- Four of these stand a belt conveyor on a machine's deck.
- Heights are from the deck's top, z = 0.
- Deck: aluminium plate, 6 mm thick, reachable from below.
- Conveyor rail: 40 mm slotted profile, from z = 176 to 216. Its vertical outer face has an 8 mm slot centred at z = 196, and the leg stands against this face.
- Nothing may rise above z = 220, where hands and parts pass.
- Nothing may stick out of the leg's outer side to catch sleeves.
- Load: up to 400 N down on one leg, with somebody leaning on the conveyor's nose.
- The conveyor's position along its rail is set during assembly.
- Dry, indoors, in public view.
- 240 a year.

A length of 30 mm slotted profile does this job with two holes and no welding. It is sawn to 216 mm, so its top is level with the rail.

One M6 screw crosses the leg at z = 196 into a nut in the rail's slot. This lets the conveyor slide along before it is tightened. At about 5 kN of clamping force and a friction of 0.15, the joint holds 750 N against the 400 N load. An 11 mm counterbore sinks the screw's head 9 mm, to the floor of the profile's own slot, so nothing sticks out and the screw bears on the solid core instead of the thin lips.

At the foot the profile's core is tapped M8, 20 mm deep, for a screw from under the deck. The core's plain hole at the top can take the peg of an end cap.

The model, in build123d:

```python
"""Infeed leg."""

from collections import namedtuple
from build123d import *

DECK_TOP = 690
Profile = namedtuple("Profile", "size lip floor room")
P30, P40 = Profile(30, 2.2, 9, 16.5), Profile(40, 4, 12, 20)
SLOT_W, PROFILE_R, CORE_TAP = 8.2, 2, 20
G18, G18_PITCH, G18_DRILL = 9.728, 0.907, 8.8  # G1/8
AXIS_Z = 886
RAIL_TOP = AXIS_Z + P40.size / 2
X = Vector(1, 0, 0)
Z = Vector(0, 0, 1)
UP = (Align.CENTER, Align.CENTER, Align.MIN)
PITCH = {3: 0.5, 4: 0.7, 5: 0.8, 6: 1, 8: 1.25, 10: 1.5, 12: 1.75, 16: 2, 14: 1, 20: 1.5, 22: 1, G18: G18_PITCH}
TAP_DRILL = {3: 2.5, 4: 3.3, 5: 4.2, 6: 5, 8: 6.8, 10: 8.5, 12: 10.2, 16: 14, G18: G18_DRILL}
CLEARANCE = {3: 3.4, 4: 4.5, 5: 5.5, 6: 6.6, 8: 9, 10: 11, 12: 13.5}
COUNTERBORE = {4: 8, 5: 10, 6: 11, 8: 14, 10: 18}


def on(at, z=Z, x=None):
    """The place at a point, with its z and x along these directions."""
    return Plane(origin=at, z_dir=z, x_dir=x).location


Bore = namedtuple("Bore", "kind at along d depth through head sink", defaults=(True, 0, 0))


def clear(at, along, m, depth, sink=0):
    """A screw's clearance hole, counterbored if it has a sink."""
    return Bore("plain", Vector(at), along, CLEARANCE[m], depth, True, COUNTERBORE[m] if sink else 0, sink)


def pilot(hole):
    """Diameter and depth of the drill that goes before a tap or reamer."""
    if hole.kind == "tapped":
        return TAP_DRILL[hole.d], hole.depth + (0 if hole.through else 3 * PITCH[hole.d])
    return round(hole.d, 1) - 0.15, hole.depth + (0 if hole.through else 1)


def drill(holes, pilots=True):
    """Cuts holes into the piece that is being built."""
    for hole in holes:
        with Locations(on(hole.at, hole.along)):
            Cylinder(hole.d / 2, hole.depth, align=UP, mode=Mode.SUBTRACT)
            if pilots and hole.kind in ("tapped", "reamed") and not hole.through:
                Cylinder(pilot(hole)[0] / 2, pilot(hole)[1], align=UP, mode=Mode.SUBTRACT)
            if hole.kind == "sunk":
                Cone(hole.head / 2, hole.d / 2, (hole.head - hole.d) / 2, align=UP, mode=Mode.SUBTRACT)
            elif hole.head:
                Cylinder(hole.head / 2, hole.sink, align=UP, mode=Mode.SUBTRACT)


def slot_points(profile):
    """One T-slot in the face at +x."""
    face, lip, floor = (profile.size / 2 - depth for depth in (0, profile.lip, profile.floor))
    root = floor - 1.5
    side = [(face, SLOT_W / 2), (lip, SLOT_W / 2), (lip, profile.room / 2), (floor + profile.room / 2 - root, profile.room / 2), (floor, root)]
    return [(x, -y) for x, y in side] + side[::-1]


def profile_section(profile):
    with BuildSketch() as section:
        RectangleRounded(profile.size, profile.size, PROFILE_R)
        with PolarLocations(0, 4):
            Polygon(*slot_points(profile)[::-1], align=None, mode=Mode.SUBTRACT)
        Circle(TAP_DRILL[8] / 2, mode=Mode.SUBTRACT)
    return section.sketch


def core_thread(z, way, depth=CORE_TAP):
    return Bore("core", Vector(0, 0, z), way, 8, depth)


def through_profile(profile, z, along, m):
    """A screw's way across a profile; its head sinks to the floor of the slot."""
    return clear(Vector(0, 0, z) - along * (profile.size / 2), along, m, profile.size, profile.floor)


INFEED_LEG_L = RAIL_TOP - DECK_TOP
INFEED_LEG_HOLES = [through_profile(P30, AXIS_Z - DECK_TOP, -X, 6), core_thread(0, Z)]
profile = P30
length = INFEED_LEG_L
holes = INFEED_LEG_HOLES

with BuildPart() as bar:
    extrude(profile_section(profile), amount=length)
    drill(holes)

result = bar.part
```
